Each wheel of a small tracked robot turns on a 626 ball bearing, clamped on a fixed M6 bolt with 2.5 kN. Between the bearing and a tubular spacer of 11 mm outside diameter there is a gap of exactly 8 mm, which this part must fill and through which the clamp force passes. With the bearing's face as datum, its inner ring reaches out to 10.2 mm diameter and its outer ring, which turns with the wheel, begins at 10.8 mm; the wheel's own bore round the part is 15 mm. The clamp must hold for years without retightening. With ten wheels a robot, 2,000 are used a year.

A clamp that must last rules out plastic, which would creep under 2.5 kN. The spacer is turned from 11 mm aluminium 6061-T6 bar, 8 mm long, with a 6.2 mm bore for the bolt.

The bearing end decides the shape. A plain 11 mm end would reach over the outer ring, which starts at 10.8 mm, and could rub on it. So the last 1.5 mm tapers to 9.5 mm and touches only the inner ring.

That smaller face still has enough area. Between the 9.5 mm edge and the chamfered bore, 6.8 mm at the mouth, there are 35 mm², so the pressure is 2,500 / 35 = about 72 MPa, well within this alloy's strength. The other end keeps the full 11 mm, less a 0.3 mm chamfer, to match the neighbouring tube.

CAD program (CadQuery, mm):

```python
"""Short spacer. z = 0 is the end at the neighbouring tube; the bearing's face, the brief's datum, is at z = 8."""

import cadquery as cq

SPACER_D = 11
SPACER_BORE = 6.2
SHORT_SPACER_L = 8
SPACER_BREAK = 0.3
SPACER_NOSE_D = 9.5
SPACER_NOSE_L = 1.5

r, n, b, c, l = SPACER_D / 2, SPACER_NOSE_D / 2, SPACER_BORE / 2, SPACER_BREAK, SHORT_SPACER_L

result = (
    cq.Workplane("XZ")
    .polyline([(b + c, 0), (r - c, 0), (r, c), (r, l - SPACER_NOSE_L), (n, l), (b + c, l), (b, l - c), (b, c)])
    .close()
    .revolve(360, (0, 0), (0, 1))
)
```
